The part closes the back of a small robot motor, and other things hang on it. Distances are from the housing's rear face.

- Housing: 60.06 mm bore, 70 mm outside, three M2.5 threads on a 65 mm circle at 60°, 180° and 300°. The winding ends 3 mm inside.
- Ball bearing 17 × 26 × 5, from 2 mm inside the housing to 3 mm behind its face. The shaft should keep about 0.04 mm of end play, whatever the other parts add up to.
- Brake: lies on the back, three M3 on a 41 mm circle at 0°, 120° and 240°. It holds 0.6 Nm.
- Three M3 standoffs on a 64 mm circle at the same angles, with 4.5 mm studs.
- The motor's lead, in a 6 mm rubber sleeve, comes out at 26.5 mm radius and 342°. Its plug is already fitted.
- 50 a year.

The bearing must run true to the housing, so the flange is turned from 6061-T6, with a 60.056 mm spigot, turned to a gauge, that has 0.004 mm of play. The spigot is 2 mm high and stays 1 mm off the winding.

The bearing's seat is 5.54 mm deep: 5 for the bearing, 0.5 for a shim and 0.04 for play. The shim is picked at assembly, so the lengths of housing and shaft need no tight tolerance.

Behind the spigot the plate is 5 mm thick, which gives the 4.5 mm studs their full thread and the brake's screws 5 mm. The lead's slot is open at the rim, so a lead with its plug on can be laid in sideways.

Metal that holds nothing is taken out. The spigot is hollowed to a thin rim and a bearing boss, and three curved pockets between the brake's screws and the slot leave a 2 mm floor.

CAD program (build123d, mm):

```python
"""Small rear flange. The housing's rear face, from which the brief measures, lies at z = -82; the motor is on its +z side, the brake on its -z side."""

from collections import namedtuple
from math import cos, dist, radians, sin
from types import SimpleNamespace
from build123d import *

def polar(radius, angle, z=0.0):
    return radius * cos(radians(angle)), radius * sin(radians(angle)), z


class Pattern(namedtuple("Pattern", "circle count start")):
    """Holes evenly spaced on a pitch circle."""

    @property
    def angles(self):
        return [self.start + k * 360 / self.count for k in range(self.count)]

    def at(self, z=0.0):
        return [polar(self.circle / 2, angle, z) for angle in self.angles]


Steps = namedtuple("Steps", "front outside inside")
Grooves = namedtuple("Grooves", "root front width count pitch", defaults=(1, 0))
Thread = namedtuple("Thread", "pitch clear bore head key")
METRIC = {2: Thread(0.4, 2.4, 4.4, 3.8, 1.5), 2.5: Thread(0.45, 2.9, 5, 4.5, 2), 3: Thread(0.5, 3.4, 6, 5.5, 2.5), 4: Thread(0.7, 4.5, 7.5, 7, 3),
          5: Thread(0.8, 5.5, 9.5, 8.5, 4), 6: Thread(1, 6.6, 11, 10, 5), 8: Thread(1.25, 9, 15, 13, 6), 12: Thread(1.75, 13, 20, 18, 8)}
LEAD_IN = 0.5
SMALL_LEAD_IN = 0.3
REGISTER = 0.004
BOND_GAP = 0.06
CLAMP_GAP = 0.2
RATIO, EFFICIENCY = 100, 0.7
CROSSED_WIDTH, SEAL_LIP = 8, 1
CASE_SPIGOT = 7
O_RING_DEPTH = 1.2
O_RING_WIDTH = 2
DISC_RIM = 3
DISC_SPIGOT = 1
SHIM, END_PLAY = 0.5, 0.04  # the shim is picked to leave the motor shaft this play between its two bearings
WINDING_GAP, MOTOR_WALL = 1, 2
PIN_SINK, PIN_SPARE = 0.2, 1          # for pins in the joint's gear; they do not shape this flange
FLAT_DEPTH = 0.4
CAM_HUB = 5
TUBE_LIP = 1
LEAD_SLOT = 6
LEAD_ANGLE = 342
COLUMNS = Pattern(64, 3, 0)                     # steel standoffs under encoder plate, board and cable holder
BOARD_STANDOFF = 12
PLATE_THICK = 6
PLATE_PAD = 4
PCB = 1.6
ENCODER_GAP = 2
HOLDER_H = 12
SMALL_FRAME = dict(
    family="Small", outer=87, ring_length=19, hub_d=71, hub_face=9, hub_recess=(46, -6),
    hub_holes=Pattern(62, 6, 30), hub_thread=(4, 7.6), hub_run_out=1.6, spline_back=-40.5, split=-40.5, case_flange=87, collar=71,
    case_holes=Pattern(79, 2, 101), case_screw=(2.5, 8), case_sink=2.6,
    mount=-45, mount_holes=Pattern(79, 6, 30), mount_thread=8.6, mount_dowel=Pattern(79, 1, 41), body=70, mouth=60, full_stack=13, end_turns=6, fin_gaps=(-48, 7, 3, 8.5),
    bearing=(17, 26, 5), bearing_name="6803", shaft_seal=(23, 3), shaft_bore=13, shoulder=19, rotor_bore=25, nose=11.5,
    rear_spigot=2, rear_plate=5, rear_recess=(21.5, 12.5), rear_holes=Pattern(65, 3, 60), rear_screw=(2.5, 10), lead_radius=26.5,
    brake_holes=Pattern(41, 3, 0), head_standoff=25, tube_bore=8, tail_bearing=(10, 19, 5), tail_bearing_name="6800")
KIDNEY_RADIUS = 59.25
KIDNEY_WIDTH = 6
KIDNEY_ARC = 14
REAR_POCKETS = {66: (60, 180), 46: (290,)}              # in a rear flange, between the brake's screws and the lead's slot: arc, and where
REAR_POCKET_WIDTH, REAR_FLOOR = 12, 2


def module(**sizes):
    """The sizes of one joint module, with its stations along the axis."""
    s = SimpleNamespace(**sizes)
    s.tube = s.tail_bearing[0]
    s.hub_seal_back = s.seal_front - s.hub_seal[2]
    s.crossed_front = s.hub_seal_back - SEAL_LIP
    s.crossed_back = s.crossed_front - CROSSED_WIDTH
    s.ring_back = CLAMP_GAP - s.ring_length
    s.spigot_bore = s.crossed[1] - CASE_SPIGOT
    s.disc_front = s.crossed_back + DISC_SPIGOT
    s.hub_back = s.disc_front + CLAMP_GAP
    s.disc_back = s.crossed_back - DISC_RIM
    s.cup_front = s.spline_back + s.gear_length
    s.pin_end = s.cup_front - s.boss[1] + PIN_SINK
    s.pin_hole = s.pin_end + s.cup_pin[1] + PIN_SPARE - s.cup_front
    s.spline_front = s.spline_back + s.spline[1]
    s.spline_thread = s.spline_screw[1] - s.spline[1] + 0.5
    s.ledge = s.spline_front + s.spline_thread
    s.gland = s.spline[0] + 2 * O_RING_WIDTH
    s.cam_screw_z = s.nose - CAM_HUB / 2
    s.across_flats = s.bearing[0] - 1 - 2 * FLAT_DEPTH
    s.wall_front = s.spline_back - s.spline_screw[0] - 0.5
    s.shaft_seal_back = s.wall_front - s.shaft_seal[1]
    s.wall_back = s.shaft_seal_back - SEAL_LIP - s.bearing[2]
    s.lip_bore = s.shaft_seal[0] - 1.5
    s.stack_front = s.wall_back - WINDING_GAP - s.end_turns
    s.winding_back = s.stack_front - s.stack - s.end_turns
    s.housing_back = s.stack_front - s.full_stack - s.end_turns - WINDING_GAP - s.rear_spigot
    s.rear_bearing_back = s.housing_back + s.rear_spigot - s.bearing[2]
    s.flange_back = s.housing_back - s.rear_plate
    s.brake_back = s.flange_back - s.brake[1]
    s.plate_front = s.flange_back - s.head_standoff
    s.plate_back = s.plate_front - PLATE_THICK
    s.shaft_end = s.plate_front + PCB + ENCODER_GAP
    s.code_ring = s.plate_back - PCB - ENCODER_GAP
    s.board_front = s.plate_front - PLATE_PAD - BOARD_STANDOFF
    s.board_back = s.board_front - PCB
    s.tail = s.board_back - HOLDER_H
    s.tube_front = s.hub_recess[1] - TUBE_LIP
    s.tube_length = s.tube_front - s.tail
    s.o_ring = Grooves(s.crossed[1] - 2 * O_RING_DEPTH, s.crossed_back - 1.5, O_RING_WIDTH)
    s.fins = Grooves(s.stator + 2 * MOTOR_WALL, *s.fin_gaps)
    s.fins_back = s.fins.front - (s.fins.count - 1) * s.fins.pitch - s.fins.width
    s.rated = min(s.gear_torque, round(s.motor_torque * RATIO * EFFICIENCY))
    return s


SMALL = module(
    **SMALL_FRAME, output="Small", size=14, ring_holes=Pattern(79, 6, 30), ring_screw=(3, 20), ring_sink=5, seal_front=0, hub_seal=(55, 63, 5), crossed=(50, 66),
    rim_holes=Pattern(43, 8, 0), rim_screw=(2.5, 10), disc_bore=32, hub_flange=6.5, hub_relief=Grooves(50, 6, 10),
    ring_d=72, waist=58, case_bore=53, wall_recess=(19.5, 8),
    spline=(50, 6), spline_holes=Pattern(44, 6, 0), spline_screw=(3, 12), gear_length=23.5,
    cup=35.6, boss=(23, 2.4), cup_bore=11, cup_holes=Pattern(17, 6, 0), cup_screw=(4, 12, "slim"), cup_pins=Pattern(18.5, 2, 30), cup_pin=(3, 8),
    stator=50, stack=8, rotor=31, brake=(48, 12), brake_screw=(3, 18), brake_torque=0.35, motor_torque=0.27, gear_torque=10, peak=36, speed=180)
DOWN = (Align.CENTER, Align.CENTER, Align.MAX)
FLIP = Rot(0, 180, 0)


def outlines(steps, lead_in=LEAD_IN, least=SMALL_LEAD_IN):
    """Outside and inside of a turned piece as (radius, z) from front to back, each open edge chamfered."""
    sides = []
    for rows in (steps.outside, steps.inside):
        starts = [steps.front] + [z for _, z in rows]
        sides.append([p for (d, end), start in zip(rows, starts) for p in ((d / 2, start), (d / 2, end))])
    loop, broken = sides[0] + sides[1][::-1], ([], [])
    corners = [(loop[k - 1], b, loop[(k + 1) % len(loop)]) for k, b in enumerate(loop)]
    convex = {b for a, b, c in corners if (b[0] - a[0]) * (c[1] - b[1]) < (b[1] - a[1]) * (c[0] - b[0])}
    for k, (a, b, c) in enumerate(corners):
        size = min(lead_in, max(least, round(0.3 * min(dist(a, b), dist(b, c)), 1)))
        fits = size and b in convex and all(dist(b, p) > size * (1 + (p in convex)) + 0.09 for p in (a, c))
        ends = [tuple(v + (w - v) * size / dist(b, p) for v, w in zip(b, p)) for p in (a, c)]
        broken[k >= len(sides[0])].extend(ends if fits else [b])
    return broken[0], broken[1][::-1]


def half_section(points):
    with BuildSketch(Plane.XZ) as section:
        with BuildLine():
            Polyline(*points, close=True)
        make_face()
    return section.sketch


def turn(steps, lead_in=LEAD_IN):
    outside, inside = outlines(steps, lead_in)
    revolve(half_section(outside + inside[::-1]), Axis.Z)


def groove(grooves, open_to):
    for k in range(grooves.count):
        front = grooves.front - k * grooves.pitch
        corners = [(grooves.root / 2, front), (open_to / 2, front), (open_to / 2, front - grooves.width), (grooves.root / 2, front - grooves.width)]
        revolve(half_section(corners), Axis.Z, mode=Mode.SUBTRACT)


def from_back(points):
    return [Pos(*p) * FLIP for p in points]


def drill(places, d, depth):
    with Locations(*places):
        Cylinder(d / 2, depth, align=DOWN, mode=Mode.SUBTRACT)


def ring_recess(radius, width, low, high):
    groove(Grooves(2 * radius - width, high, high - low), 2 * radius + width)


def cut_kidneys(angles, low, high, radius=KIDNEY_RADIUS, arc=KIDNEY_ARC, width=KIDNEY_WIDTH):
    with BuildSketch(Plane.XY.offset(low)) as slots:
        for angle in angles:
            SlotArc(Edge.make_circle(radius, start_angle=-arc / 2, end_angle=arc / 2).rotate(Axis.Z, angle), width)
    extrude(slots.sketch, amount=high - low, dir=(0, 0, 1), mode=Mode.SUBTRACT)


def rear_steps(s):
    return Steps(s.housing_back + s.rear_spigot,
                 [(s.mouth + BOND_GAP - REGISTER, s.housing_back), (s.body - 0.2, s.flange_back)],
                 [(s.bearing[1], s.rear_bearing_back - SHIM - END_PLAY), (s.lip_bore, s.flange_back)])


s = SMALL

height, (radius, width) = s.rear_spigot + s.rear_plate, s.rear_recess
with BuildPart() as part:
    turn(rear_steps(s))
    ring_recess(radius, width, s.housing_back, s.housing_back + s.rear_spigot)
    for arc, angles in REAR_POCKETS.items():
        cut_kidneys(angles, s.flange_back + REAR_FLOOR, s.housing_back, radius, arc, REAR_POCKET_WIDTH)
    drill(from_back(s.rear_holes.at(s.flange_back)), METRIC[s.rear_screw[0]].clear, s.rear_plate)
    drill(from_back(s.brake_holes.at(s.flange_back)), s.brake_screw[0], s.rear_plate)
    drill(from_back(COLUMNS.at(s.flange_back)), 3, s.rear_plate)
    with BuildSketch(Plane.XY.offset(s.flange_back)):
        with Locations(Rot(0, 0, LEAD_ANGLE) * Pos(s.lead_radius + s.body / 4, 0)):
            SlotCenterToCenter(s.body / 2, LEAD_SLOT)
    extrude(amount=height, mode=Mode.SUBTRACT)

result = part.part
```
